A robot's forearm tube must come off its wrist joint for repair, and this part links the two. The joint has a flat face 90 mm across, with a centring recess 66 mm wide and 2.5 mm deep, eight M3 threads at radius 39.5 mm (the first at 22.5°) and a 3 mm pin hole on the same radius at 105°. The tube's end stands 6 mm from that face, 84 mm across, with a 72 mm bore that is true for 31 mm. Sixteen M4 screws pass through the tube's wall toward the axis, 13 mm from the face, the first at 11.25°. Cables with plugs pass through the middle. The joint bends the connection with up to 66 N m when its brake slips. Once the tube is on, only its outside can be reached. 1,000 a year.

Everything here is round, so the part is turned in one piece from 6061 tube. A 2 mm pilot centres it in the joint, a 6 mm flange covers the face, and a spigot 30 mm long enters the forearm tube.

The order of work settles the screws. Eight M3 go in first, through the flange. Their heads are sunk 3.5 mm, so the tube's end passes over them. The worst of them then sees 4 × 66,000 / (8 × 79) = 420 N, which is little for an M3. The sixteen radial M4 that hold the tube stay within reach from outside.

The bore is 58 mm, wide enough for the plugs, and leaves a 7 mm wall for the M4 threads. A 3 mm pin hole fixes the angle. Outside, the flange tapers from 90 to 87 mm toward the thinner forearm, and its rim is chamfered 0.5 mm.

The part in CadQuery (millimetres):

```python
"""Forearm ring."""

import math
import cadquery as cq

CLEARANCE = {3: 3.4}
COUNTERBORE = {3: 6}
SLIP = 0.025
LEAD_IN = 0.4
EDGE_BREAK = 0.5
DOWEL_GRIP = -0.02
CLOCK_PIN, CLOCK_DEPTH, CLOCK_ANGLE = 3, 4, 105  # one pin clocks each seam ring on its link

SMALL_R = 45
SMALL_SPIGOT = 33
SEAM_M, SEAM_COUNT, SEAM_RADIUS = 3, 8, 39.5
PILOT = 2
ELBOW_BORE = 29
FORE_R = 43.5
FORE_BORE = 36
FORE_RING = 6
FORE_SPIGOT = 30
FORE_M, FORE_COUNT, FORE_Z = 4, 16, 7
FORE_RING_SCREW_Z = 2.5  # z of the face under the head


def chamfered(points):
    """A half section (r, z) or (r, z, chamfer), with its chamfers cut."""
    out = []
    for k, point in enumerate(points):
        here = cq.Vector(*point[:2])
        sides = [cq.Vector(*points[(k + way) % len(points)][:2]) for way in (-1, 1)]
        out += [here + (side - here).normalized() * point[2] for side in sides] if len(point) > 2 else [here]
    return [(p.x, p.y) for p in out]


top = FORE_RING + FORE_SPIGOT
section = chamfered([
    (ELBOW_BORE, -PILOT, 0.5),
    (SMALL_SPIGOT - SLIP, -PILOT, LEAD_IN),
    (SMALL_SPIGOT - SLIP, 0),
    (SMALL_R, 0, 0.3),
    (FORE_R, FORE_RING, EDGE_BREAK),
    (FORE_BORE - SLIP, FORE_RING),
    (FORE_BORE - SLIP, top, LEAD_IN),
    (ELBOW_BORE, top, 0.5),
])
piece = cq.Workplane("XZ").polyline(section).close().revolve(360, (0, 0, 0), (0, 1, 0))

# A screw circle that straddles the X axis
piece = (
    piece.copyWorkplane(cq.Workplane("XY", origin=(0, 0, FORE_RING)))
    .polarArray(SEAM_RADIUS, 180 / SEAM_COUNT, 360, SEAM_COUNT)
    .cboreHole(CLEARANCE[SEAM_M], COUNTERBORE[SEAM_M], FORE_RING - FORE_RING_SCREW_Z)
)

# Radial screws, which pass between the axial ones
thread_length = FORE_BORE - ELBOW_BORE + 1.5
thread = (
    cq.Workplane("YZ", origin=(FORE_BORE - thread_length, 0, FORE_RING + FORE_Z))
    .circle(FORE_M / 2)
    .extrude(thread_length)
)
step = 360 / FORE_COUNT
for k in range(FORE_COUNT):
    piece = piece.cut(thread.rotate((0, 0, 0), (0, 0, 1), step * k + (45 - step) / 2))

# Blind seat of the clock pin, with its drill point
pin_r = (CLOCK_PIN + DOWEL_GRIP) / 2
clock_seat = (
    cq.Workplane("XZ")
    .polyline([(0, 0), (pin_r, 0), (pin_r, CLOCK_DEPTH), (0, CLOCK_DEPTH + pin_r * math.tan(math.radians(20)))])
    .close()
    .revolve(360, (0, 0, 0), (0, 1, 0))
    .translate((SEAM_RADIUS, 0, 0))
    .rotate((0, 0, 0), (0, 0, 1), CLOCK_ANGLE)
)

result = piece.cut(clock_seat)
```
